- One tooth's winding in a three-phase motor for a vacuum robot drive. Each motor has 18, six in series a phase, and the torque asks for 840 turns a phase.
- Radii count from the motor's axis. Teeth stand every 20°, 6 mm wide and 22 mm long, under 0.2 mm of insulation. The slot is free from radius 50.7 to 58.3.
- The coils are wound in place, so the needle must still pass between finished neighbours. The slot's mouth is 2.8 mm wide.
- Below the core, 6 mm is free. A circuit board lies 5 mm above it and takes the wire's ends at radius 51, -7°, and radius 57, +7° from the tooth.
- 0.64 A continuous, 1.9 A for 1 s in 10. Under 0.1 mbar, so no air cools it; baked at 80 °C.
- Two motors a drive: 10,800 coils a year.

840 turns over six coils make 140 each. I use 0.45 mm enamelled copper wire, which carries 0.64 / 0.159 = 4 A/mm². At about 1.08 ohm a coil loses 0.64² x 1.08 = 0.44 W.

The needle's lane gives the coil its shape. Teeth spread apart toward the outside, so the winding grows with them, from 4.3 mm a side at the tooth's tip to 5.6 mm at its root. That leaves a lane of 2.8 mm all along, as wide as the slot's mouth. With 5.6 mm throughout, only 0.3 mm would be left at the tip.

It fills 7.2 mm of the tooth's length. The end turns stand 5 mm beyond the core, up to the board and 1 mm clear of the floor. Both wire ends rise straight through the board and 0.5 mm beyond it, ready to solder.

The coil is needle wound in layers, then impregnated. In vacuum the resin is what carries the heat from wire to tooth.

The part in CadQuery (millimetres):

```python
"""Coil. One tooth's winding, about z. Both ends of its wire stand up through the stator board.

z = 0 lies at radius 50.7 from the motor's axis, x = 0 at the middle of the core's length; up is -x.
"""

import math
import cadquery as cq

BOARD_T = 1.6
STACK_H = 22
STACK_Z = 6
TOOTH_W = 6
SHOE_R = 50.5
SLOT_INSULATION = 0.2  # epoxy on the core
COIL_L, COIL_BUILD, COIL_END, COIL_CORNER = 7.2, (4.5, 5.8), 5, 4
COIL_WIRE = 0.45
INNER_LANE = 51
OUTER_LANE = 57
COIL_PADS = {"start": (INNER_LANE, -7), "finish": (OUTER_LANE, 7)}  # radius, and angle from the coil's tooth
COIL_TAIL = 0.5  # a coil's end, beyond its board
STATOR_BOARD_Z = STACK_Z + STACK_H + COIL_END


def polar(r, angle):
    return r * math.cos(math.radians(angle)), r * math.sin(math.radians(angle))


inner, outer = [
    cq.Sketch().rect(STACK_H + 2 * COIL_END, TOOTH_W + 2 * build).vertices().fillet(COIL_CORNER)
    for build in COIL_BUILD
]
coil = (
    cq.Workplane("XY")
    .placeSketch(inner, outer.moved(cq.Location((0, 0, COIL_L))))
    .loft(ruled=True)
)
coil = coil.cut(
    cq.Workplane("XY").box(
        STACK_H + 2 * SLOT_INSULATION, TOOTH_W + 2 * SLOT_INSULATION, COIL_L, centered=(True, True, False)
    )
)

# the stator's z is the coil's -x, and its radius the coil's z
pads = [polar(*pad) for pad in COIL_PADS.values()]
wire_x = STACK_Z + STACK_H / 2 - (STATOR_BOARD_Z - COIL_CORNER)
wires = (
    cq.Workplane("YZ", origin=(wire_x, 0, 0))
    .pushPoints([(y, x - SHOE_R - SLOT_INSULATION) for x, y in pads])
    .circle(COIL_WIRE / 2)
    .extrude(-(COIL_CORNER + BOARD_T + COIL_TAIL))
)

result = coil.union(wires)
```
